Smoke leaves a laser cutter through a duct at the rear. A grille there must keep fingers and offcuts out without choking the flow.

- It is clamped between the rear panel and the duct's flange; both have a 144 mm round opening on the grille's centre.
- The flange is 200 mm square with 12 mm corners.
- Four M5 screws on a 170 mm square, about the same centre, pass through all three.
- A 12 mm test finger must not enter.
- At least half of the duct opening stays free.
- Warm, sooty air; it is unscrewed for cleaning.
- 200 a year.

A flat plate does the whole job, so the grille is laser cut from 1.5 mm DC01, tumbled and powder-coated. Its outline follows the flange: 200 mm square with 12 mm corners. Four 5.5 mm holes clear the M5 screws.

The openings are 24 slots, 68 x 8 mm, in two columns of twelve. Eight millimetres stops a 12 mm finger. The bars between them are 4 mm wide, and the 4 mm rib down the middle halves their length, so that they resist bending when brushed clean.

The slots cover a 140 mm square, so the flange hides some of their outer ends. About 10,300 mm² lies within the 144 mm opening, whose area is 16,300 mm²: 63% stays free. Rounded slot ends leave no sharp corners in the plate itself. Soot still gathers in the hidden ends, which are blind pockets between panel and flange; it is brushed out when the grille is unscrewed.

The model, in build123d:

```python
"""Exhaust grille."""

from build123d import *

WALL = 1.5
EXHAUST_PLATE = 200
EXHAUST_BOLTS = 170
CLEAR = {3: 3.4, 4: 4.5, 5: 5.5, 6: 6.6, 8: 9}
CUT = Mode.SUBTRACT
SIDES = (-1, 1)


def four(pitch, centre=(0, 0)):
    """The corners of a bolt pattern."""
    a, b = pitch if isinstance(pitch, tuple) else (pitch, pitch)
    return [(centre[0] + i * a / 2, centre[1] + j * b / 2) for i in SIDES for j in SIDES]


def circles(d, spots=((0, 0),), mode=CUT):
    with Locations(*spots):
        Circle(d / 2, mode=mode)


with BuildPart() as grille:
    with BuildSketch():
        RectangleRounded(EXHAUST_PLATE, EXHAUST_PLATE, 12)
        with GridLocations(72, 12, 2, 12):
            SlotOverall(68, 8, mode=CUT)
        circles(CLEAR[5], four(EXHAUST_BOLTS))
    extrude(amount=WALL)

result = grille.part
```
